An open box carries battery and controls behind a moving skate, among oil and chips; 300 a year. From the middle of its coupling face at floor level, ears at x ±213 hang it on pins 112 mm up, and bolt brackets take M5 at x ±250, 98.5 and 125.5 up. Corner arches, 70.5 square and 58 high, hold casters at the far end. The 37 kg battery, 480 × 230, has M6 feet at x ±251, 26 and 180 deep. Motor leads of 14 mm enter at x ±186, 31 up. The lid is 644 × 284 outside and 172 high; it hinges at x ±233, 154 up, and its far edge slopes 45° over 47 mm, with a 278 mm notch at the foot and screws at x ±213, 110 up. Side walls cool two servo drivers and take 22.5 mm switches; the far wall holds other electronics. Those places are free. Floor clearance: 7 mm.

One folded blank gives floor and walls with only the corners to weld. It is 3 mm S355, laser-cut with every hole in place, so the electronics need no marking out. At 300 a year, pressing tools would not pay.

The pan is 637 × 282 mm, just inside the lid, and its floor lies 20 mm above the ground. The two far corners are cut away to 58 mm high for the caster arches.

The leads enter through gates 38 mm wide, which run down through the bend and leave room for a rubber trim round each lead.

Water running down the lid's slope would enter at the notch. There the far wall folds inward into an apron at 45°, 300 mm wide, which overlaps the notch by 11 mm at each end and lies 2 mm under the lid for a foam seal.

Reliefs of 3 mm keep crossing bends from tearing, and the upright seams meet with 0.4 mm for the weld.

CAD program (build123d, mm):

```python
"""Tray."""

from math import cos, radians, sin, sqrt, tan
from build123d import *

SHEET = 3
GLAND = 10
LID_HALF, LID_DEPTH, LID_TOP, LID_SHEET = 322, 284, 172, 2
SLOPE = 47
BOX_HALF, BOX_DEPTH, BOX_BOTTOM = LID_HALF - LID_SHEET - 1.5, LID_DEPTH - LID_SHEET, 20
BOX_FLOOR = BOX_BOTTOM + SHEET
SIDE_WALL, FRONT_WALL = BOX_HALF - SHEET, SHEET - BOX_DEPTH
SIDE_TOP, FRONT_TOP = 167, 122
APRON_HALF = 150
APRON = 22
APRON_GAP = 2
SEAM = 0.4
HINGE_X = 233
HINGE_Z = 154
HINGE_SCREW_X = 12
HINGE_SCREW_Z = (144.5, 162.5)
THUMB_X, THUMB_Z = 213, 110
WELD_NUT_HOLE = 8  # for the collar of a weld nut DIN 929 M6
ARCH_SIZE = 70.5
CASTER_HEIGHT = 58
ARCH_X, ARCH_Y = SIDE_WALL - ARCH_SIZE + SHEET, FRONT_WALL + ARCH_SIZE - SHEET
GATE_X, GATE_WIDTH, GATE_TOP = 186, 38, 48
PIN_Z = 112
BRACKET_X = 250
BRACKET_SCREW = 13.5
PACK_FEET = [(x, y) for x in (251, -251) for y in (-26, -180)]
DRIVER_SIZE, DRIVER_Y, DRIVER_Z = (130, 74, 40), -90, 127
DRIVER_SCREWS = [(y, z) for y in (-55, 55) for z in (-31, -9)]
DRIVER_GLAND = (0, -DRIVER_SIZE[1] / 2 - GLAND, DRIVER_SIZE[2] / 2)
SWITCH_Y, SWITCH_Z = -192, 90
PANEL_HOLE, PANEL_KEY = 22.5, (3.2, 24.1)  # IEC 60947-5-1 hole with its key recess
PORT_Y, PORT_Z = -45, 60  # the charge socket on the right, the horn on the left
ANTENNA_X, ANTENNA_Z = -155, 55
WALL_UNITS = {  # x, z, width, height, depth, distance between the two screws
    "Receiver": (-206, 62, 60, 56, 24, 40),
    "Converter": (5, 70, 50, 50, 22, 34),
    "Distribution block": (65, 89, 40, 42, 34, 24),
    "Contactor": (118, 89, 40, 46, 36, 24),
    "Fuse": (207, 81, 50, 26, 30, 34),
    "Control fuse": (8, 105, 30, 12, 16, 20),
}
BOARD_X = -87
BOARD_Z = 71
BOARD_HOLES = [(x, y) for x in (-50.5, 50.5) for y in (-30.5, 30.5)]
CABLE_ANGLE = 39
CLIP_RUN = 48
GLAND_X = SIDE_WALL - DRIVER_GLAND[2]
CLEARANCE = {3: 3.4, 4: 4.5, 5: 5.5, 6: 6.6, 8: 9, 10: 11, 12: 13.5}


def bend(edge, spans, angle, sheet):
    """Adds a bend of inner radius one sheet, and gives the plane of the flange behind it.
    The edge's plane lies on the outer face: x along the bend, y off the sheet, z inward."""
    axis = Axis(edge.from_local_coords((0, 0, 2 * sheet)), edge.x_dir)
    for a, b in spans:
        corners = [edge.from_local_coords((x, 0, z)) for x, z in ((a, 0), (b, 0), (b, sheet), (a, sheet))]
        revolve(Face(Wire.make_polygon(corners)), axis, angle)
    turn = radians(angle)
    return Plane(edge.from_local_coords((0, 2 * sheet * sin(turn), 2 * sheet * (1 - cos(turn)))), edge.x_dir, edge.z_dir.rotate(axis, angle))


BRACKET_NUTS = [(s * BRACKET_X, PIN_Z + z) for s in (1, -1) for z in (BRACKET_SCREW, -BRACKET_SCREW)]
HINGE_HOLES = [s * HINGE_X + x for s in (1, -1) for x in (HINGE_SCREW_X, -HINGE_SCREW_X)]
UNIT_SCREWS = [(x + s * span / 2, z) for x, z, *_, span in WALL_UNITS.values() for s in (1, -1)]
STANDOFFS = [(BOARD_X - x, BOARD_Z + y) for x, y in BOARD_HOLES]
DRIVER_HOLES = [(DRIVER_Y + y, DRIVER_Z + z) for y, z in DRIVER_SCREWS]
CLIP_SCREW = 14
CLIPS = [Pos(s * GLAND_X, DRIVER_Y, BOX_FLOOR) * Rot(0, 0, -s * CABLE_ANGLE) * Pos(-s * CLIP_RUN, 0) for s in (1, -1)]
CLIP_HOLES = [tuple((clip * Pos(0, CLIP_SCREW)).position)[:2] for clip in CLIPS]
CLINCH_SHANK = {3: 4.2, 4: 5.4, 5: 6.4}
UNDER_LID = LID_TOP - LID_SHEET * sqrt(2) + LID_DEPTH - SLOPE  # z less y along the slope's inner face
APRON_KNEE, APRON_SETBACK = UNDER_LID - APRON_GAP * sqrt(2) - BOX_DEPTH, 2 * SHEET * tan(radians(22.5))

# The four upright seams are welded shut when the arches go in; they are drawn as they leave the brake
corner, relief = 2 * SHEET, SHEET
flat, rear, front, foot = BOX_HALF - corner, -corner, corner - BOX_DEPTH, BOX_BOTTOM + corner
gate = (GATE_X - GATE_WIDTH / 2, GATE_X + GATE_WIDTH / 2)
rear_top, reach, knee = HINGE_Z - 0.5, SIDE_WALL - SEAM, APRON_KNEE - APRON_SETBACK
with BuildPart() as tray:
    with BuildSketch(Plane.XY.offset(BOX_BOTTOM)):
        half = [(flat - relief, rear), (flat - relief, rear - relief), (flat, rear - relief), (flat, ARCH_Y), (ARCH_X, ARCH_Y), (ARCH_X, front)]
        Polygon(*half, *[(-x, y) for x, y in reversed(half)], align=None)
        with Locations((GATE_X, rear), (-GATE_X, rear)):
            Rectangle(GATE_WIDTH, 2 * corner, mode=Mode.SUBTRACT)
        with Locations(*PACK_FEET):
            Circle(CLEARANCE[6] / 2, mode=Mode.SUBTRACT)
        with Locations(*CLIP_HOLES):
            Circle(CLEARANCE[4] / 2, mode=Mode.SUBTRACT)
    extrude(amount=SHEET)

    bend(Plane((0, rear, BOX_BOTTOM), (1, 0, 0), (0, 0, 1)), [(relief - flat, -gate[1]), (-gate[0], gate[0]), (gate[1], flat - relief)], 90, SHEET)
    with BuildSketch(Plane.XZ):
        half = [(gate[0], foot), (gate[0], GATE_TOP), (gate[1], GATE_TOP), (gate[1], foot), (reach, foot), (reach, rear_top)]
        Polygon(*half, *[(-x, z) for x, z in reversed(half)], align=None)
        with Locations(*BRACKET_NUTS):
            Circle(CLINCH_SHANK[5] / 2, mode=Mode.SUBTRACT)
        with Locations(*[(x, HINGE_SCREW_Z[0]) for x in HINGE_HOLES]):
            Circle(CLINCH_SHANK[4] / 2, mode=Mode.SUBTRACT)
    extrude(amount=SHEET)

    bend(Plane((0, front, BOX_BOTTOM), (-1, 0, 0), (0, 0, 1)), [(-ARCH_X, ARCH_X)], 90, SHEET)
    with BuildSketch(Plane.XZ.offset(-FRONT_WALL)):
        half = [(ARCH_X, foot), (ARCH_X, CASTER_HEIGHT), (reach, CASTER_HEIGHT), (reach, FRONT_TOP), (APRON_HALF + relief, FRONT_TOP),
                (APRON_HALF + relief, knee - relief), (APRON_HALF, knee - relief), (APRON_HALF, knee)]
        Polygon(*half, *[(-x, z) for x, z in reversed(half)], align=None)
        for d, places in ((WELD_NUT_HOLE, [(THUMB_X, THUMB_Z), (-THUMB_X, THUMB_Z)]), (CLINCH_SHANK[3], STANDOFFS), (CLEARANCE[4], UNIT_SCREWS),
                          (12.5, [(ANTENNA_X, ANTENNA_Z)])):
            with Locations(*places):
                Circle(d / 2, mode=Mode.SUBTRACT)
    extrude(amount=SHEET)
    apron = bend(Plane((0, -BOX_DEPTH, knee), (-1, 0, 0), (0, 1, 0)), [(-APRON_HALF, APRON_HALF)], 45, SHEET)
    with BuildSketch(apron):
        Rectangle(2 * APRON_HALF, APRON, align=(Align.CENTER, Align.MIN))
    extrude(amount=SHEET)

    for side in (1, -1):
        bend(Plane((side * flat, 0, BOX_BOTTOM), (0, -side, 0), (0, 0, 1)), [(side * (relief - rear), -side * ARCH_Y)], 90, SHEET)
        with BuildSketch(Plane.YZ.offset(side * SIDE_WALL)):
            Polygon((0, foot), (0, rear_top), (-SHEET, rear_top), (rear_top - SIDE_TOP - SHEET, SIDE_TOP), (SIDE_TOP - UNDER_LID, SIDE_TOP),
                    (1.5 - BOX_DEPTH, UNDER_LID + 1.5 - BOX_DEPTH),
                    (-BOX_DEPTH, FRONT_TOP), (-BOX_DEPTH, CASTER_HEIGHT), (ARCH_Y, CASTER_HEIGHT), (ARCH_Y, foot), align=None)
            with Locations(*DRIVER_HOLES):
                Circle(CLEARANCE[4] / 2, mode=Mode.SUBTRACT)
            with Locations((SWITCH_Y, SWITCH_Z), (PORT_Y, PORT_Z)):
                Circle(PANEL_HOLE / 2, mode=Mode.SUBTRACT)
            with Locations((SWITCH_Y, SWITCH_Z)):
                Rectangle(PANEL_KEY[0], PANEL_KEY[1] - PANEL_HOLE / 2, align=(Align.CENTER, Align.MIN), mode=Mode.SUBTRACT)
        extrude(amount=side * SHEET)

result = tray.part
```
